- Cross slide of a grinding spindle; carries a sliding V-block.
- Datum: front face, spindle axis; depths run rearward.
- V-block: 39.99 mm wide, flat back at 4 mm. Its M8 lock screw reaches 21 mm deep and must stop at 14.5 and 39.5 mm below the axis.
- Lock nut: 31.6 mm tongue; wings 39 mm wide, 9 mm high, 5.5 mm thick, their front at 11 mm. They pull forward with 2.9 kN (estimate).
- Plate behind: face at 28 mm; dovetail slot 41.2 mm at the mouth, 8.5 mm deep, 76°. Its upper flank stands 0.2 mm clear; there a gib, 52 mm long and set by screws, bears on the slide and takes up the play. Travel 12.5 mm each way.
- Rack: 40 × 10.8 × 7 mm, pitch line 6.8 mm below the axis; four M3 screws 12.3 mm below the axis, 7.5 and 15.5 mm off centre.
- Pinion on the axis: 15.2 mm, from 29.5 to 36 mm; its 6 mm pilot, from 26.5 mm, limits the travel.
- Work clamps use M6 screws in the front.
- Room: the base, 59 mm below the axis.
- Coolant, grit. 1,000 a year.

Two slides at right angles meet in this piece, so it is hardened O1, turned, milled, then ground on its guides. Both ways run out at the rim, which lets cutters and wheels pass through.

The diameter is 92 mm: 46 + 12.5 = 58.5 mm at full travel, 0.5 mm clear of the base.

In front, a 40 mm channel guides the V-block. Behind it two lips, 7 mm thick and 4 mm deep, hold the nut's wings. Each takes about 1,435 N at 2.25 mm from its root: on a 9 × 7 mm section that is 44 MPa.

Slots serve as end stops. One, 33 mm long, lets the 8 mm screw move 25 mm; another, 31 mm long, does the same for the 6 mm pilot.

The rack lies in a pocket 7.5 mm deep in the dovetail's end, with 6.8 mm of steel between it and the screw's slot. Four M6 threads in the face take work clamps.

The model, in CadQuery:

```python
"""Head."""

from math import radians, tan
import cadquery as cq

EDGE = 0.5  # usual chamfer
PITCH = {3: 0.5, 4: 0.7, 5: 0.8, 6: 1, 8: 1.25, 30: 1.5}
CORE = {3: 2.5, 4: 3.3, 5: 4.2, 6: 5, 8: 6.8}
DRUM_D = 92
DOVE_DEPTH = 8.5
DOVE_W = 41
DOVE_ANGLE = 76
DOVE_GAP = 0.2
DOVE_RISE = 1 / tan(radians(DOVE_ANGLE))
CROSS_TRAVEL = 12.5  # each way
MODULE = 0.8
TEETH = 17
PITCH_R = MODULE * TEETH / 2
RACK_H = 10
RACK_M = 3
RACK_TAP = 6
RACK_SCREWS = [(x, -5.5) for x in (-15.5, -7.5, 7.5, 15.5)]  # from its pitch line
POCKET_L, POCKET_TOP, POCKET_DEPTH, POCKET_R = 52, 9, 7.5, 5
PILOT_D = 6
PILOT_L = 3
PILOT_SLOT = 6.4
HEAD_L, STEP_DEPTH, LIP_T, T_SLOT_T, THROAT_W = 28, 4, 7, 6, 32
HEAD_END = HEAD_L + DOVE_DEPTH - DOVE_GAP
FACE_M, FACE_TAP, FACE_HOLES = 6, 12, [(x, y) for x in (-28.5, 28.5) for y in (-20, 20)]  # thread and depth
MOUTH = 0.8  # chamfer of tapped holes in sight
BLOCK_W = 40
BLOCK_Y = -7
LOCK_M = 8
LOCK_Y = -17.5
DROP, RISE, TIP_SLOT_W, TIP_SLOT_DEPTH = 15, 10, 8.6, 5  # travel of the lock screw's tip
FLOOR_Z = STEP_DEPTH + LIP_T + T_SLOT_T
TIP_SLOT_Y = BLOCK_Y + LOCK_Y + (RISE - DROP) / 2
UP = (True, True, False)


def dovetail():
    """Section across the cross slide, (y, z) from its shoulders."""
    neck, foot = DOVE_W / 2, DOVE_W / 2 + DOVE_DEPTH * DOVE_RISE
    return [(-neck, 0), (neck, 0), (foot, DOVE_DEPTH), (-foot, DOVE_DEPTH)]


def turned(points):
    """A turned piece from the (diameter, z) corners of its half section."""
    return cq.Workplane("XZ").polyline([(d / 2, z) for d, z in points]).close().revolve(360, (0, 0), (0, 1))


def drilled(d, depth):
    """A blind hole down -z with the drill's point."""
    return turned([(0, 0), (d, 0), (d, -depth), (0, -depth - 0.18 * d)])


def tapped(m, depth, mouth=0):
    """A blind thread down -z, over its deeper core hole."""
    top = [(m + 2 * mouth, 0), (m, -mouth)] if mouth else [(m, 0)]
    return drilled(CORE[m], depth + 2 * PITCH[m]).union(turned([(0, 0), *top, (m, -depth), (0, -depth)]))


face_thread = tapped(FACE_M, FACE_TAP, MOUTH).rotate((0, 0, 0), (1, 0, 0), 180)
rack_thread = tapped(RACK_M, RACK_TAP)
floor = HEAD_END - POCKET_DEPTH

shoulders = (
    cq.Workplane("XY", origin=(0, 0, HEAD_L))
    .box(2 * DRUM_D, 2 * DRUM_D, DOVE_DEPTH, centered=UP)
    .cut(cq.Workplane("YZ", origin=(0, 0, HEAD_L)).polyline(dovetail()).close().extrude(DRUM_D, both=True))
)
t_slot = (
    cq.Workplane("XY")
    .box(BLOCK_W, 2 * DRUM_D, STEP_DEPTH, centered=UP)
    .union(cq.Workplane("XY").box(THROAT_W, 2 * DRUM_D, FLOOR_Z, centered=UP))
    .union(
        cq.Workplane("XY", origin=(0, 0, STEP_DEPTH + LIP_T))
        .box(BLOCK_W, 2 * DRUM_D, T_SLOT_T, centered=UP)
    )
)
# its ends stop the V-block
tip_slot = (
    cq.Workplane("XY", origin=(0, TIP_SLOT_Y, FLOOR_Z))
    .slot2D(DROP + RISE + LOCK_M, TIP_SLOT_W, 90)
    .extrude(TIP_SLOT_DEPTH)
)
# pocket for rack and pinion
pocket_w = POCKET_TOP + PITCH_R + RACK_H
pocket = (
    cq.Workplane("XY", origin=(0, POCKET_TOP - pocket_w / 2, floor))
    .box(POCKET_L, pocket_w, POCKET_DEPTH, centered=UP)
    .edges("|Z")
    .fillet(POCKET_R)
)
# its ends stop the pinion's pilot
pilot_slot = (
    cq.Workplane("XY", origin=(0, 0, floor))
    .slot2D(2 * CROSS_TRAVEL + PILOT_D, PILOT_SLOT)
    .extrude(-PILOT_L)
)

head = (
    cq.Workplane("XY")
    .circle(DRUM_D / 2)
    .extrude(HEAD_END)
    .faces("<Z")
    .edges()
    .chamfer(EDGE)
    .cut(shoulders)
    .cut(t_slot)
    .cut(tip_slot)
    .cut(pocket)
    .cut(pilot_slot)
)
for x, y in RACK_SCREWS:
    head = head.cut(rack_thread.translate((x, y - PITCH_R, floor)))
for x, y in FACE_HOLES:
    head = head.cut(face_thread.translate((x, y, 0)))

result = head
```
